We need a clamp for the root of a drone's arm. The arm is a 20.637 mm aluminium tube, glued into a nylon socket. The last 8 mm of that socket form a bare nose, 24 mm outside and 21 mm inside, slit 1.6 mm wide at top and bottom. Your part sits on this nose and closes it on the tube.

Take the nose's free end on the arm's axis as datum. The socket widens into the hub's shoulder 8 mm inboard, so the part has those 8 mm along the axis. It goes on from the free end, before the tube is inserted. Below the arm there is free room, and a hex key can come in from the side.

At full thrust the rotor, 192 mm outboard, bends the root with about 9 N m; a landing on one leg bends it with up to 14 N m. The glued socket shares this load. It works outdoors in rain. Quantity: 600 a year.

To grip, the nose has to shrink from 21 to 20.64 mm inside. That is 0.36 mm in diameter, or about 1.1 mm in circumference, so the collar's own slit is 2.5 mm wide and cannot close first.

I mill it from 6061 flat bar, 8 mm thick to fill the nose, and anodise it against rain. The ring has a 24 mm bore and a 4 mm wall. A 0.5 mm chamfer on the inboard side helps it over the nylon.

One M2.5 screw pulls the slit shut. It crosses a 14 mm wide lug under the ring, 14.8 mm from the axis, which keeps its hole clear of the bore. One half of the lug is tapped. The other has a clearance hole and a 3 mm deep counterbore, so the head lies inside the lug. With a 10 mm screw, 4.75 mm of thread engages.

CAD program (CadQuery, mm):

```python
"""Collar."""

import math
import cadquery as cq

M25_CLEAR = 2.9
LEAD_IN = 0.5
SOCKET_OD = 24
COLLAR_D, COLLAR_W, COLLAR_LUG, COLLAR_LUG_W, COLLAR_SCREW, COLLAR_SEAT = 32, 8, 18.5, 14, 14.8, 4
COLLAR_SLIT = 2.5
COLLAR_CBORE_D = 5


def along_x(x=0):
    """A workplane on the screw's axis, facing along x."""
    return cq.Workplane("YZ", origin=(x, -COLLAR_SCREW, COLLAR_W / 2))


lug = (
    cq.Workplane("XY")
    .center(0, -COLLAR_LUG / 2)
    .rect(COLLAR_LUG_W, COLLAR_LUG)
    .extrude(COLLAR_W)
    .edges("|Z and <Y")
    .fillet(1.5)
)

collar = (
    cq.Workplane("XY")
    .circle(COLLAR_D / 2)
    .extrude(COLLAR_W)
    .union(lug)
    .edges("|Z")
    .filter(lambda e: abs(math.hypot(e.Center().x, e.Center().y) - COLLAR_D / 2) < 0.01 and e.Center().y < -5)
    .fillet(2.5)
)

# The socket's bore, with a lead-in at its upper mouth
collar = (
    collar.cut(cq.Workplane("XY").circle(SOCKET_OD / 2).extrude(COLLAR_W))
    .faces(">Z")
    .edges("%CIRCLE")
    .filter(lambda e: abs(e.radius() - SOCKET_OD / 2) < 0.01)
    .chamfer(LEAD_IN)
)

slit = cq.Workplane("XY").center(0, -COLLAR_D / 2).rect(COLLAR_SLIT, COLLAR_D).extrude(COLLAR_W)

collar = (
    collar.cut(slit)
    .cut(along_x().circle(2.5 / 2).extrude(-COLLAR_D))
    .cut(along_x().circle(M25_CLEAR / 2).extrude(COLLAR_D))
    .cut(along_x(COLLAR_SEAT).circle(COLLAR_CBORE_D / 2).extrude(COLLAR_D - COLLAR_SEAT))
)

result = collar
```
